The camera head of an inspection robot has to be joined to the top of its mast, a 48 mm tube of 1.5 mm wall with ports for 2.9 mm tapping screws on radius 21 at 60, 120, 240 and 300°. Four M3 pillars carry the head and its lid; from the mast's axis they stand at x 26.5 and −38.5, y ±32.5, and someone may press on the lid, a disc of 210 mm about the same axis, with 200 N. A cable comes up inside the tube through a bought M16 gland at x −9 with 8 mm of thread and a nut 2.8 thick, and the part lies in a round recess of 118 mm in the head's underside. One per robot, 100 a year, partly visible from below.

Load comes down four pillars and has to reach a much smaller tube, so the part is a plain disc, turned from 6061-T6 and then drilled and tapped. The outermost pillars lie 50.4 mm from the axis. A diameter of 112 leaves about 4 mm of metal outside their threads and 3 mm of air in the head's recess.

The disc is 6 mm thick. If all 200 N came down one pillar, 26 mm outside the tube, it would bend with 5.3 N m. Pressed at its edge, 81 mm outside the tube, the lid tips the head with 16.2 N m. The weakest section is the 3.5 mm left over the tube's end; on a strip 40 mm wide the first is about 65 MPa, a quarter of the alloy's yield, and the second about 200 MPa, just under three quarters of it, even if the pillars on the far side took no share.

A recess 2.5 mm deep and 0.3 mm clear a side centres the disc on the tube, so the four tapping screws only hold it down. The 3.5 mm left above it suits the gland: with its nut that makes 6.3 mm of the 8 mm thread. The gland's hole is 16.5 mm. Black anodising finishes the rim that can be seen.

The model, in CadQuery:

```python
"""Head flange. ."""

import math
import cadquery as cq

TUBE_R = (45, 38, 31, 24)
PORT_IN = 3
PORT_CLEAR = 3.1
PORT_AZ = ((30, 150, 210, 330), (60, 120, 240, 300))  # even and odd stages
PLAY = 0.3
COIL_X = -9
LID_SCREW_X = -6
LID_INNER = 65
LID_POSTS = [(LID_SCREW_X + i * LID_INNER / 2, j * LID_INNER / 2) for i in (-1, 1) for j in (-1, 1)]
FLANGE_D = 112
FLANGE_T = 6
FLANGE_RECESS = 2.5
GLAND_HOLE = 16.5


def polar(r, az):
    return r * math.cos(math.radians(az)), r * math.sin(math.radians(az))


def ring_of(r, angles):
    return [polar(r, az) for az in angles]


def turned(profile):
    """Revolves the closed (r, z) profile about z."""
    return cq.Workplane("XZ").polyline(profile).close().revolve(360, (0, 0, 0), (0, 1, 0))


FLANGE_OUTSIDE = [(FLANGE_D / 2 - 1, 0), (FLANGE_D / 2, 1), (FLANGE_D / 2, FLANGE_T - 0.5), (FLANGE_D / 2 - 0.5, FLANGE_T)]
FLANGE_INSIDE = [(TUBE_R[3] + PLAY + 0.5, 0), (TUBE_R[3] + PLAY, 0.5), (TUBE_R[3] + PLAY, FLANGE_RECESS)]


def ports(k):
    return ring_of(TUBE_R[k] - PORT_IN, PORT_AZ[k % 2])


flange = turned([*FLANGE_OUTSIDE, (0, FLANGE_T), (0, FLANGE_RECESS), *FLANGE_INSIDE[::-1]])
holes = (
    cq.Workplane("XY")
    .pushPoints([(COIL_X, 0)]).circle(GLAND_HOLE / 2).extrude(FLANGE_T)
    .pushPoints(ports(3)).circle(PORT_CLEAR / 2).extrude(FLANGE_T)
    .pushPoints(LID_POSTS).circle(3 / 2).extrude(FLANGE_T)
)

result = flange.cut(holes)
```
